Under the plastic seat of a folding chair, a frame carries the load to two pivots on each side. With the main pivot as datum, the rear pivot is 105 mm behind and a 6.3 mm rivet that places the seat is 122 mm ahead; both pivots have 8 mm shoulders. The seat's skirt leaves 380 mm inside width, and its nose is 255 mm ahead. Three cross braces join the sides 85 mm ahead, 23 mm behind and 127 mm behind. A 20 mm stiffening tube, 1.5 mm thick, must slide into each side from the rear and sit from 105 mm ahead to 55 mm behind. The worst bending comes from 750 N a side, 155 mm ahead. The frame slopes 5.5 degrees down to the rear and gets wet. Plugs close its rear tube ends and reach 11 mm in. 100,000 a year are wanted.

A U of steel tube, open to the rear, lets the stiffeners slide in and supports the seat's front edge with its closed end. Its sides are 356 mm apart between axes. At 22 mm diameter they leave 1 mm to the skirt on each side.

Bending at the main pivot is 750 N × 155 mm = 116 N·m. A bare 22 × 0.9 mm tube would see 384 MPa, above the 355 MPa yield of S355; with the stiffener sharing the load fully it sees 181 MPa. The thin wall therefore serves for the whole frame, and its 20.2 mm bore gives the stiffener a sliding fit, provided that the tube is ordered with its inner weld bead cut away and its bore held to ±0.1 mm. At 20.1 mm it still passes a stiffener of up to 20.05 mm; an ordinary weld bead would block it.

The front bar's axis is 215 mm ahead and its bends have a 40 mm radius, so the corners fit inside the seat's nose. Rivet holes are 6.7 mm and pivot holes 8.4 mm, drilled across both sides in one jig after welding. Water runs to the rear, where each side has a 4 mm drain underneath.

CAD program (CadQuery, mm):

```python
"""Seat frame."""

import cadquery as cq

TUBE, BEND_R = 22, 40
TUBE_WALL = 0.9
DRAIN = 4
AD = 105
SHELL_RIVET_AT = -122
RAIL_FRONT = -215
RAIL_REAR = 145
PLUG_DEEP = 11
WALL = 2.5
SEAT_Y = 192.5
RAIL_PLAY = 1
RIVET_HOLE = 6.7
SHOULDER_HOLE = 8.4
SIDES = (-1, 1)
FAR = 600  # a length that runs through the whole chair
RAIL_Y = SEAT_Y - WALL - RAIL_PLAY - TUBE / 2
RAIL_HOLES = [(SHELL_RIVET_AT, RIVET_HOLE), (0, SHOULDER_HOLE), (AD, SHOULDER_HOLE)]
RAIL_DRAIN_AT = RAIL_REAR - PLUG_DEEP - DRAIN


def u_frame(half, bar, end, wall, holes):
    """A U of tube in the XY plane, open toward +x, with holes (x, diameter) across both legs."""
    path = (
        cq.Workplane("XY")
        .moveTo(end, -half)
        .lineTo(bar + BEND_R, -half)
        .tangentArcPoint((bar, -half + BEND_R), relative=False)
        .lineTo(bar, half - BEND_R)
        .tangentArcPoint((bar + BEND_R, half), relative=False)
        .lineTo(end, half)
    )
    frame = (
        cq.Workplane("YZ", origin=(end, -half, 0))
        .circle(TUBE / 2)
        .circle(TUBE / 2 - wall)
        .sweep(path)
    )
    for x, hole in holes:
        frame = frame.cut(
            cq.Workplane("XZ").center(x, 0).circle(hole / 2).extrude(FAR / 2, both=True)
        )
    return frame


frame = u_frame(RAIL_Y, RAIL_FRONT, RAIL_REAR, TUBE_WALL, RAIL_HOLES)
drains = (
    cq.Workplane("XY")
    .pushPoints([(RAIL_DRAIN_AT, side * RAIL_Y) for side in SIDES])
    .circle(DRAIN / 2)
    .extrude(-TUBE)
)

result = frame.cut(drains)
```
